A pipette's 4 mm steel piston hangs from a head that sits between the return spring and the setting spindle. The piston is lifted out with its head for autoclaving at 121 °C.

Measure from the spring's upper seat, z = 0.
- Spring below: 7.0 mm inside, 8.4 outside, 4.8 to 7.7 N. It needs centring.
- Piston: its top end is at z = 4.2. It has a neck, 3 across, from z = 1.2 to 2.7, and seal drag pulls on it with about 1 N.
- Spindle above: its flat end, 5.8 across, bears at z = 6. A socket in it, 3.2 across and 3.0 deep, should centre the head. The spindle turns during setting; the piston need not.
- Everything slides in a bore 9.0 across at its narrowest, and the head must find the socket blind at assembly.

Quantity: 20,000 a year.

Moulding the head directly over the piston saves a joint and a fixing. The melt fills the neck, which locks the two together against the 1 N pull. PVDF stands the autoclave and lets the spindle turn on it.

The body is 8.4 mm across, so it covers the spring's full width and still has 0.3 mm a side in the bore. That leaves an even 2.2 mm wall round the piston. Underneath, a tapered spigot 6.7 mm across and 1.5 mm long centres the spring.

On top, a 3 mm nose enters the socket. It is 2.5 mm long, short of the socket's 3.0 mm, so the load passes through the flat faces and not the nose. Their contact area is π(2.9² - 1.6²) = 18 mm², so 7.7 N gives only 0.4 MPa. The nose tapers to 1.5 mm at its tip to find the socket.

CAD program (OpenSCAD, mm):

```openscad
// Piston head. Seats and centres the return spring; its tapered nose finds the spindle's socket.

$fn = 96;

piston_d = 4;
nose_d = 3;
nose_l = 2.5;
spring_spigot_r = 3.35;
head_d = 8.4;
head_h = 6;
head_spigot = 1.5;
piston_l = 61;
piston_grip = 4.2;
neck_d = 3;
neck_l = 1.5;
neck_from_top = 1.5;
piston_lead = [0.8, 2];

// A solid of revolution about z from [radius, height] points.
module turned(points) {
    rotate_extrude()
        polygon(points);
}

// Ground and polished rod with a lead-in for the seal and a neck for its head.
module piston() {
    r = piston_d / 2;
    neck = piston_l - neck_from_top;
    turned([
        [0, 0],
        [r - piston_lead[0], 0],
        [r, piston_lead[1]],
        [r, neck - neck_l],
        [neck_d / 2, neck - neck_l],
        [neck_d / 2, neck],
        [r, neck],
        [r, piston_l],
        [0, piston_l]
    ]);
}

difference() {
    turned([
        [0, -head_spigot],
        [spring_spigot_r - 0.3, -head_spigot],
        [spring_spigot_r, 0],
        [head_d / 2, 0],
        [head_d / 2 - 0.1, head_h - 0.8],
        [head_d / 2 - 0.7, head_h],
        [nose_d / 2, head_h],
        [nose_d / 2 - 0.05, head_h + 1],
        [nose_d / 4, head_h + nose_l],
        [0, head_h + nose_l]
    ]);
    translate([0, 0, piston_grip - piston_l])
        piston();
}
```
